Slim, white and at most 30 mm thick, this is the visible body of a hanging spotlight, the handle by which it is aimed and the only cooler for 4 W of LED heat. Its upper end screws 7.5 mm deep into an M26 x 0.75 socket and butts on a shoulder 40.3 mm above the ceiling's face, while its outlet hangs 140 to 180 mm below that face. Counted from the outlet, it holds a black insert (24 mm across for 6 mm, then 23.4 mm to a depth of 14 mm, with 24.3 mm barbs at 12.5 mm), a 23.2 mm lens from 15.4 mm, and a pressed-in metal disc of 23.45 mm from 28.7 to 35.7 mm; the outlet may be pushed sideways with 30 N, and 20,000 are needed a year.

The tube has to be straight, thin and a good conductor, so I saw it from extruded 6063-T6, 26 x 1.5 mm. A cast tube would need draft that thickens the wall by millimetres over this length. At 200 mm long it ends 159.7 mm below the ceiling.

The rest is turning. The bore steps down inward, so each piece passes the seats in front of its own:
- 24.2 mm at the outlet, for the insert;
- 23.6 mm round the lens;
- 23.4 mm for the disc, which gets 0.05 mm of press and stops where the 23 mm stock bore begins.

The two steps between these bores have lead-ins. A 24.4 mm groove catches the barbs and leaves 0.8 mm of wall, the thinnest place.

The top carries 9 mm of M26 x 0.75 thread. There 30 N at 191 mm bends a core of 25.1 mm to about 13 MPa, which is little for this alloy. Powder coating is masked at thread and bore.

CAD program (OpenSCAD, mm):

```openscad
// Tube.

$fn = 96;

TUBE_D = 26;
TUBE_L = 200;
TUBE_WALL = 1.5;
TOP_EDGE = 0.5;
OUTLET_D = 24.2;
OUTLET_EDGE = 0.2;
INSERT_L = 14;
BARREL_D = 23.6;
STEP_Z = 6;
LEAD_IN = 0.8;
BARB_Z = 12.5;
CATCH_D = 24.4;
LENS_H = 10.5;
CUSHION_SET = 1.4;
HOLDER_T = 3.4;
HOLDER_RECESS = 0.6;
SEAT_D = 23.4;
SEAT_L = 7;
LENS_Z = INSERT_L + CUSHION_SET;
SEAT_Z = LENS_Z + LENS_H + HOLDER_T - HOLDER_RECESS;
eps = 0.01;

module bore() {
    rotate_extrude()
        polygon([
            [0, -eps],
            [OUTLET_D / 2, -eps],
            [OUTLET_D / 2, STEP_Z],
            [BARREL_D / 2, STEP_Z + LEAD_IN],  // each step has a lead-in
            [BARREL_D / 2, BARB_Z],
            [CATCH_D / 2, BARB_Z],
            [CATCH_D / 2, INSERT_L],
            [BARREL_D / 2, INSERT_L],
            [BARREL_D / 2, SEAT_Z - LEAD_IN],
            [SEAT_D / 2, SEAT_Z],
            [SEAT_D / 2, SEAT_Z + SEAT_L],
            [TUBE_D / 2 - TUBE_WALL, SEAT_Z + SEAT_L],
            [TUBE_D / 2 - TUBE_WALL, TUBE_L + eps],
            [0, TUBE_L + eps],
        ]);
}

module body() {
    rotate_extrude()
        polygon([
            [0, 0],
            [TUBE_D / 2 - OUTLET_EDGE, 0],
            [TUBE_D / 2, OUTLET_EDGE],
            [TUBE_D / 2, TUBE_L - TOP_EDGE],
            [TUBE_D / 2 - TOP_EDGE, TUBE_L],
            [0, TUBE_L],
        ]);
}

difference() {
    body();
    bore();
}
```
